The flooded nose of an underwater vehicle is too heavy and needs lift high up. Two identical blocks provide it, sixteen a year. Each should carry at least 2.2 kg in sea water and must not shrink at 30 bar.

Measure from the hull's axis, looking along it. Two horizontal rods, 20 mm across, run through the blocks at 121 mm to each side and 70 mm up. Spacers on the rods leave 180 mm of length for the pair. The nose skin has an inside radius of 208 mm at its narrowest there. Keep everything below 30 mm above the axis free, for cables, folding arms and structure. The blocks are threaded onto the rods from the front.

Lift is volume, so I fill the upper part of the nose with a segment of a circle: radius 172 mm, with a flat floor 30 mm above the axis. At 90 mm thick, two blocks fill the 180 mm between the spacers.

Less its rod holes, the face is about 35,500 mm², so a block holds 3.2 litres. In rigid closed-cell foam of about 0.25 kg a litre it weighs 0.8 kg and lifts 3.2 x 1.025 - 0.8 = 2.5 kg. The foam must be a grade rated for 30 bar, since a softer one would shrink and lose lift with depth.

Two holes of 20.5 mm slide over the rods and leave about 22 mm of foam outside them. The rods hold the block, so it needs no glue and no inserts. The outline is the same all the way through, and I mill it from slab in one setting.

CAD program (build123d, mm):

```python
"""Nose float."""

from math import cos, radians, sin
from build123d import *

MOUNT_R = 140
ROD_D = 20
NOSE_ROD_ANGLES = (30, 150, 210, 330)
FLOAT_T = 90
FLOAT_R = 172
FLOAT_FLOOR = 30


def polar(r, angle):
    return r * cos(radians(angle)), r * sin(radians(angle))


def circle(r, angles):
    return [polar(r, a) for a in angles]


def nose_float_outline():
    with BuildSketch(mode=Mode.PRIVATE) as block:
        Circle(FLOAT_R)
        with Locations((0, FLOAT_FLOOR)):
            Rectangle(3 * FLOAT_R, 3 * FLOAT_R, align=(Align.CENTER, Align.MIN), mode=Mode.INTERSECT)
        with Locations(*circle(MOUNT_R, NOSE_ROD_ANGLES[:2])):
            Circle(ROD_D / 2 + 0.25, mode=Mode.SUBTRACT)
    return block.sketch


with BuildPart() as block:
    extrude(nose_float_outline(), FLOAT_T)

result = block.part
```
